This part is the conductor of a plug-in bridge that puts 20 relay sockets on one potential. An insulating spine is moulded round everything that stands above the sockets.

Datum: the plane of the socket tops.

- Below it: 20 slots at 6.2 mm pitch, 117.8 ± 0.2 mm from first to last. Each takes a 2.8 x 0.8 mm flat tab whose tip sits 6 to 7 mm deep, between spring contacts that resist with 5 N.
- Above it: the spine's plastic fills the first 0.6 mm between the tabs. Live metal may reach 4.2 mm up.
- The spine is 121.8 mm long and must cover the conductor's ends by at least 0.5 mm.
- 36 A may flow from end to end, with a loss of 1.5 W at most at 100 °C.
- Contacts must not tarnish in humid cabinets.
- 200,000 a year.

The tabs set the thickness, so the whole conductor can be one flat blank of 0.8 mm strip, with no joints in the current's path.

The blades hang from a bar 3.5 mm high with no holes, 2.8 mm² in section. In copper ETP it has about 0.95 mΩ at 100 °C, and 36² x 0.95 mΩ = 1.2 W. Brass would lose about three times as much. The bar's top lies 4.1 mm above the sockets, and its ends are flush with the outer blades: 120.6 mm overall, which leaves 0.6 mm for plastic at each end.

A progressive die blanks the full outline in one stroke, so pitch errors don't build up over 20 blades. Blade roots and bar ends get 0.4 mm radii, half the thickness.

The blades reach 6.6 mm into the slots. Their corners are chamfered 0.5 x 0.8 mm to find them, and coined bevels of 0.2 x 0.6 mm on both faces spread the springs. Tin goes on last, over the cut edges too.

The part in CadQuery (millimetres):

```python
"""Comb. The conductor, lying flat. Origin: the middle of the bar's straight edge, which is its top in use.
Y points down into the sockets, whose tops lie at Y = 4.1."""

import cadquery as cq

POLES = 20
PITCH = 6.2
SPAN = (POLES - 1) * PITCH
BLADE_W = 2.8
STRIP_T = 0.8
BLADE_L = 6.6
CHAMFER_W = 0.5
CHAMFER_L = 0.8
BEVEL_L = 0.6
TIP_LAND = 0.4
BAR_H = 3.5  # 2.8 mm2 of unpierced copper for 36 A
BAR_COVER = 0.6  # plastic over the bar between the blades, which locks the comb in
CORNER_R = 0.4  # at the blade roots and the bar's ends
COMB_L = SPAN + BLADE_W
COMB_H = BAR_H + BAR_COVER + BLADE_L

side, tip, chamfer_y = BLADE_W / 2, BLADE_W / 2 - CHAMFER_W, COMB_H - CHAMFER_L
blade = (
    cq.Workplane("XY")
    .polyline([(-side, 0), (side, 0), (side, chamfer_y), (tip, COMB_H), (-tip, COMB_H), (-side, chamfer_y)])
    .close()
    .extrude(STRIP_T / 2, both=True)
    .val()
)
comb = (
    cq.Workplane("XY")
    .box(COMB_L, BAR_H, STRIP_T, centered=(True, False, True))
    .rarray(PITCH, 1, POLES, 1)
    .eachpoint(lambda loc: blade.moved(loc), combine=True)
    .edges("|Z")
    .filter(lambda e: e.Center().y < BAR_H + BAR_COVER)
    .fillet(CORNER_R)
)

# Lead-in on both faces of the tips
bevels = (
    cq.Workplane("YZ")
    .polyline([(COMB_H - BEVEL_L, STRIP_T / 2), (COMB_H, TIP_LAND / 2), (COMB_H, STRIP_T / 2)])
    .close()
    .extrude(COMB_L, both=True)
    .mirror("XY", union=True)
)

result = comb.cut(bevels)
```
